- Runs between a front and a rear post, 560 mm apart, and supports two steel bearers that carry a turbopump, with a pine beam beside them. One is needed on each side of the bay.
- Across, from the beam's outer side: beam 0 to 38; bearers from 41 inward; posts from -10 to 20. Beam and bearers rest at one level.
- The bearers are 6 thick and stand 217 and 521 behind the front post.
- The beam takes 5 mm countersunk wood screws from below, on its middle line, 42 from each post.
- Pump and gate valve weigh an estimated 85 kg: 85 × 9.81 / 4 = 208 N on each bearer's end.
- A seized rotor twists the bearers with an estimated 2.6 kN m about the upright axis. That is 2,600 / 0.304 / 2 = 4.3 kN sideways on each bearer's end, in opposite directions.
- 40 a year.

The rotor crash decides this part: it pushes sideways, while the weight is small. A rolled 60 × 40 × 5 angle in S235, laid with its wide leg flat, is strongest in that direction. It is sawn to 560 mm and welded between the posts.

The flat leg carries the beam on its outer 38 mm and gives the bearers' ends a 19 mm lap for their welds. The other leg points down, so the top stays clear. It lies at the outer edge, in front of the post, where its whole 40 mm height can be welded.

In a crash the opposite pushes leave 4.3 × 304 / 560 = 2.3 kN at each post. The bending moment at the front bearer is 2.3 kN × 220 mm = 0.51 kN m. The flat leg alone has 5 × 60² / 6 = 3,000 mm³, so it sees 170 MPa, below the yield of 235.

Two 5.5 mm holes, countersunk from below, take the beam's screws.

CAD program (build123d, mm):

```python
"""Ledger. An angle from post to post, seen from below: a side beam and the ends of both bearers lie on z = 0."""

from build123d import *

def row(n, pitch, middle=0):
    return [middle + (k - (n - 1) / 2) * pitch for k in range(n)]


CLEAR = {3: 3.4, 3.5: 3.9, 4: 4.5, 5: 5.5, 6: 6.6, 8: 9, 10: 11, 16: 18}
DEPTH = 630
POST_D = 50
FRONT_POST_D = 20
REAR_Y = DEPTH - POST_D
SPAN = REAR_Y - FRONT_POST_D
BEAM_W = 38
LEDGER_W = 60
LEDGER_LIP = 40
CLEAT_T = 5
CLEAT_SCREW = 42
CLEAT_SINK = 10
BEAM_SCREWS = row(2, SPAN - 2 * CLEAT_SCREW)
ADD = Mode.ADD


def prism(points, z0, z1, r=0, on=Plane.XY, mode=ADD):
    with BuildSketch(on.offset(z0)) as outline:
        Polygon(*points, align=None)
        if r:
            fillet(outline.vertices(), r)
    extrude(outline.sketch, z1 - z0, dir=on.z_dir, mode=mode)


with BuildPart() as angle:
    prism([(0, 0), (LEDGER_W, 0), (LEDGER_W, CLEAT_T), (CLEAT_T, CLEAT_T), (CLEAT_T, LEDGER_LIP), (0, LEDGER_LIP)], -SPAN / 2, SPAN / 2, on=Plane.YZ)
    with Locations(*[(x, BEAM_W / 2, CLEAT_T) for x in BEAM_SCREWS]):
        CounterSinkHole(CLEAR[5] / 2, CLEAT_SINK / 2, CLEAT_T, 90)

result = angle.part
```
